A cross shaft of a pallet fork runs in sealed 6007 ball bearings, 35 × 62 × 14 mm. Each sits in a 62 mm bore through a 20 mm wall, flush with the inner face. A cover on the outer face has to keep the outer ring in its bore, yet leave it about 0.3 mm of axial float.

- The 35 mm shaft passes through the cover. A hub on the shaft, 62 mm in diameter, begins 10 mm outside the wall.
- The wall has four M8 threads on a 68 mm square about the shaft.
- Axial load is light; the cover must not touch the inner ring. The outer ring's inside diameter is 53 mm.
- 960 covers a year, for dry indoor use.

The bearing leaves 6 mm of the bore empty. A spigot 5.7 mm long fills it but for the 0.3 mm of float. At 61.94 mm diameter it also centres the cover in the bore.

The spigot is hollowed to 55 mm, so only its rim can meet the bearing, and that rim faces the outer ring. The shaft hole is 36 mm, 0.5 mm clear all round.

The plate is 8 mm thick, 2 mm short of the turning hub. The M8 screws lie 48 mm from the axis, clear of the hub; they are countersunk so that no heads stand up beside it. A 92 mm square leaves 12 mm from screw centre to edge.

S235 is enough for the light load. Spigot, bore and outline are milled from one zero, so the shaft gap stays even; the part is then turned over for its outer face. Only that face and the plate's edges are painted: spigot and underside stay bare, since a coat of 0.05 mm would overfill the spigot's gap of 0.03 mm a side in the bore.

The part in OpenSCAD (millimetres):

```openscad
// Bearing cover. Its spigot stops the outer ring only, and leaves it 0.3 to float.

$fn = 96;
eps = 0.01;

CLEAR = 9;  // clearance hole for M8
SINK = 18;  // countersink for ISO 10642, M8

PLATE_T = 20;
BEARING_D = 62;
BEARING_W = 14;

COVER_W = 92;
COVER_T = 8;
COVER_CORNER = 8;
COVER_SCREW = 34;
COVER_BORE = 36;
COVER_RECESS = 55;
COVER_SPIGOT = PLATE_T - BEARING_W - 0.3;
COVER_SPIGOT_D = BEARING_D - 0.06;

// A flat-bottomed hole, down from the origin and out through the face below.
module hole(d, depth) {
    translate([0, 0, -depth - eps])
        cylinder(d = d, h = depth + eps);
}

module countersunk(depth) {
    sink_depth = (SINK - CLEAR) / 2;
    hole(CLEAR, depth);
    translate([0, 0, -sink_depth])
        cylinder(r1 = CLEAR / 2, r2 = SINK / 2 + eps, h = sink_depth + eps);
}

module cover() {
    difference() {
        union() {
            linear_extrude(COVER_T)
                offset(r = COVER_CORNER)
                    square(COVER_W - 2 * COVER_CORNER, center = true);
            translate([0, 0, -COVER_SPIGOT])
                cylinder(d = COVER_SPIGOT_D, h = COVER_SPIGOT + 1);
        }
        translate([0, 0, -COVER_SPIGOT - eps])
            cylinder(d = COVER_BORE, h = COVER_SPIGOT + COVER_T + 2 * eps);
        hole(COVER_RECESS, COVER_SPIGOT);
        for (x = [-COVER_SCREW, COVER_SCREW], y = [-COVER_SCREW, COVER_SCREW])
            translate([x, y, COVER_T])
                countersunk(COVER_T);
    }
}

cover();
```
